- Job: the main beam of a wheel suspension. It joins gearbox, wheel bearings and pivot of one drive wheel on a 137 kg robot.
- Datum: the wheel axle. The two mounting faces stand 80 mm apart, square to it.
- Inner face: a gearbox with a round 80 mm flange, a 60 mm pilot and four M6 screws on a 70 mm circle.
- Outer face: a bearing housing with a 58 mm pilot and four M8 screws on a 70 mm circle, which go into an 8 mm nut plate inside the arm. Both sets of screws stand at 45 degrees to the vertical.
- Between them turns a coupling of 55 mm diameter.
- A 40 mm square steel pivot block is welded underneath, centred 170 mm ahead of the axle, its top 40 mm below the axle.
- A 3 mm steel cap is welded on the front end. A plug closes the rear end, once nut plate and gearbox screws are in. Two 8 mm plates are welded on as well: one to cap and pivot block, for a support wheel, and one under the rear end, for a link.
- Loads at the tyre, 100 mm outside the arm's middle: 764 N up, and 535 N inward or outward at 180 mm below the axle.
- Mud and salt. 400 a year.

The neighbours ask for two parallel faces 80 mm apart, with a coupling running between them. An 80 mm square tube is that already, so I saw it from stock instead of building a box from plates. It runs from 195 mm ahead of the axle, just past the pivot block, to 45 mm behind, just past the gearbox flange.

The wheel stands outside the arm, so it twists the tube: 764 × 0.10 + 535 × 0.18 = 173 N m. A closed section is good at that. With 4 mm walls the shear is about 4 MPa, and the two bolted flanges stiffen the walls where the bores open them.

Welding pulls the tube. The 60 and 58 mm bores are therefore cut in line after it, and the faces round them skimmed square to the bores in the same setting, so that gearbox and wheel shaft share an axis. The skim leaves the faces some tenths of a millimetre less than 80 mm apart, which the coupling takes up: it slides on its shafts until it is clamped. The screw holes are plain clearance holes, 6.6 mm inside and 9 mm outside. S235 welds easily, and powder coating follows, with bores and mounting faces masked: a coat of 0.08 mm would take 0.16 mm off a bore, and the pilots have only 0.05 mm of play. Flange sealant goes on the bare faces at assembly, to keep the salt out.

The model, in FreeCAD:

```python
"""Swing arm. The axle is the z axis, which points outward from the robot's middle; x points to the rear, and y up on the left arm but down on the right."""

import FreeCAD as App
import Part
from FreeCAD import Vector
from math import cos, radians, sin

PIVOT_X = -170
ARM, ARM_WALL, ARM_CORNER, ARM_IN, ARM_X = 80, 4, 8, 160, (PIVOT_X - 25, 45)
ARM_OUT = ARM_IN + ARM
REDUCER_PCD = 70
REDUCER_PILOT = 60
HOUSING_PILOT = 58
CLEAR = {3: 3.4, 4: 4.5, 5: 5.5, 6: 6.6, 8: 9, 10: 11}
UP = Vector(0, 0, 1)
DOWN = Vector(0, 0, -1)


def rod(at, along, d, length):
    """A cylinder that starts at a point."""
    return Part.makeCylinder(d / 2, length, at, along)


def drilled(spots, along, d, depth):
    """Holes from each spot on."""
    return [rod(spot, along, d, depth) for spot in spots]


def circle_of(radius, count, z=0, first=45):
    """Spots on a pitch circle about z."""
    return [Vector(radius * cos(radians(first + 360 * k / count)), radius * sin(radians(first + 360 * k / count)), z) for k in range(count)]


def rounded_bar(size, corner, length):
    """A square bar along x, centred on the x axis, with round long edges."""
    bar = Part.makeBox(length, size, size, Vector(0, -size / 2, -size / 2))
    return bar.makeFillet(corner, [e for e in bar.Edges if e.BoundBox.XLength > length / 2])


def box_section(size, wall, corner, length):
    return rounded_bar(size, corner, length).cut(rounded_bar(size - 2 * wall, corner - wall, length))


ARM_BOLTS = circle_of(REDUCER_PCD / 2, 4)
at_z = lambda spots, z: [Vector(spot.x, spot.y, z) for spot in spots]

p = box_section(ARM, ARM_WALL, ARM_CORNER, ARM_X[1] - ARM_X[0]).translated(Vector(ARM_X[0], 0, ARM_IN + ARM / 2))
p = p.cut([rod(Vector(0, 0, ARM_IN), UP, REDUCER_PILOT, ARM_WALL), *drilled(at_z(ARM_BOLTS, ARM_IN), UP, CLEAR[6], ARM_WALL)])
p = p.cut([rod(Vector(0, 0, ARM_OUT), DOWN, HOUSING_PILOT, ARM_WALL), *drilled(at_z(ARM_BOLTS, ARM_OUT), DOWN, CLEAR[8], ARM_WALL)])

result = p.removeSplitter()
Part.show(result)
```
